- Push key on the sloping crown of a children's robot, one on each side of the front; 200,000 a year.
- Datum: egg's axis, z up from the table, mm.
- Opening: 6.1 across, vertical, 22 from the axis, turned 30° from the front. The wall is 2.3 thick.
- Skin there: revolved Bezier, radius/height (47.5, 42), (47.2, 66), (44.5, 85), (40.7, 115.6), (16, 117.8), (0, 117.8).
- Switch straight below: housing 6 x 6, top at z 103.5; round button 3.5 across, top at z 105. It clicks at 0.25 and 1.6 N; the button is soft and gives the rest of the 0.5 of travel. It returns by itself.
- Two 1.2 square ribs under the wall stand 3.7 to either side of the key's middle, centred 2.15 toward the egg's axis, and reach down to z 109.8.
- A hard press must not rest on the switch's dome. The key must not come out or turn.

The switch supplies click and return, so the key can be a single ABS moulding with no spring of its own.

Its cap is 5.8 mm across, which leaves 0.15 mm all round. The top follows the egg's slope and stands 0.1 mm proud. Because that top is sloped, the key must not turn: two wings, 7.8 mm over their tips and 2.8 mm wide, lie against the ribs. They are also too long for the opening, so the key stays in. At rest they hang 0.3 mm below the wall, and tolerances cannot hold the switch down.

Underneath, a cross-shaped stem rests on the button. Its four toes reach down round the button with 0.2 mm of gap and end 0.5 mm above the housing. After the full stroke they land there, and a harder press bypasses the dome. Toes on four sides also keep the stem from skidding off when a child presses the cap's edge.

CAD program (build123d, mm):

```python
"""Small key. Built on the front meridian; the two copies are turned about the egg's axis."""

from functools import cache
from math import radians, tan
from build123d import *

R = 47.5
WALL = 2.3
DRAFT = 0.7
BAND_Z0 = 39.6
BAND_Z1 = 42
CROWN_Z, BELLY_Z = 117.8, 3.6
DOME = [(R, BAND_Z1), (47.2, 66), (44.5, 85), (40.7, 115.6), (16, CROWN_Z), (0, CROWN_Z)]
BOWL = [(R, BAND_Z0), (47.3, 17.2), (30, 5.8), (21, BELLY_Z), (0, BELLY_Z)]
STROKE = 0.5
KEY_PLAY = 0.3
SMALL_D = 5.8
SMALL_R = 22
WINGS = (7.8, 2.8)
STEM_T = 1.2
TOE_T = 0.7
TOE_GAP = 0.2
KEY_BOARD_Z = 100
SWITCH_H = 5
SWITCH_BODY = 3.5
SWITCH_BUTTON = 3.5
HIGH = (Align.CENTER, Align.CENTER, Align.MAX)


@cache
def meridian(depth=0, upper=True):
    """The dome's or the bowl's meridian, so deep under the skin."""
    curve, side = Edge.make_bezier(*(DOME if upper else BOWL)), 1 if upper else -1
    points = [curve @ (k / 24) + Vector(-(curve % (k / 24)).Y, (curve % (k / 24)).X) * side * depth for k in range(25)]
    return Edge.make_spline(points, [curve % 0, curve % 1])


@cache
def egg(depth=0, upper=True):
    """All of the dome or the bowl that lies deeper than this. It runs on past the waist."""
    line = meridian(depth, upper)
    level = BAND_Z1 - 1 - depth if upper else BAND_Z0 + 1 + depth
    with BuildPart() as body:
        with BuildSketch(Plane.XZ):
            with BuildLine():
                add(line)
                Polyline(line @ 1, (0, level), ((line @ 0).X, level), line @ 0)
            make_face()
        revolve(axis=Axis.Z)
    return body.part


def layer(outer, inner, within, upper=True):
    """What lies between two depths under the skin, within a body."""
    return (within & egg(outer, upper)) - egg(inner, upper)


def rib(long, wide, tip, root, at=Plane.XY):
    """A drafted rib along z: long by wide at its tip."""
    more = 2 * abs(root - tip) * tan(radians(DRAFT))
    return Solid.make_loft([Wire.make_rect(long, wide, at.offset(tip)), Wire.make_rect(long + more, wide + more, at.offset(root))])


def stem(top, toes, gap, turns=(0,)):
    """One blade or a cross, whose toes end so far above the switch's housing."""
    with BuildPart() as blades:
        with Locations(*[Rot(0, 0, turn) for turn in turns]):
            add(rib(SWITCH_BUTTON + 2 * (gap + TOE_T), STEM_T, KEY_BOARD_Z + SWITCH_BODY + toes, top))
        with Locations((0, 0, KEY_BOARD_Z + SWITCH_H)):
            Box(SWITCH_BUTTON + 2 * gap, SWITCH_BUTTON + 2 * gap, 3, align=HIGH, mode=Mode.SUBTRACT)
    return blades.part


with BuildPart() as wings:
    with BuildSketch(Plane.XY.offset(KEY_BOARD_Z)):
        with Locations((0, -SMALL_R)):
            RectangleRounded(*WINGS, 0.3)
    extrude(amount=20)
cap = Solid.make_cylinder(SMALL_D / 2, 20, Plane((0, -SMALL_R, KEY_BOARD_Z)))
with BuildPart() as key:
    add(layer(-0.1, WALL + KEY_PLAY + 0.4, cap))
    add(layer(WALL + KEY_PLAY, WALL + KEY_PLAY + 1, wings.part))
    add((Pos(0, -SMALL_R) * stem(113, STROKE, TOE_GAP, (0, 90))) & egg(WALL - 0.3))

result = key.part
```
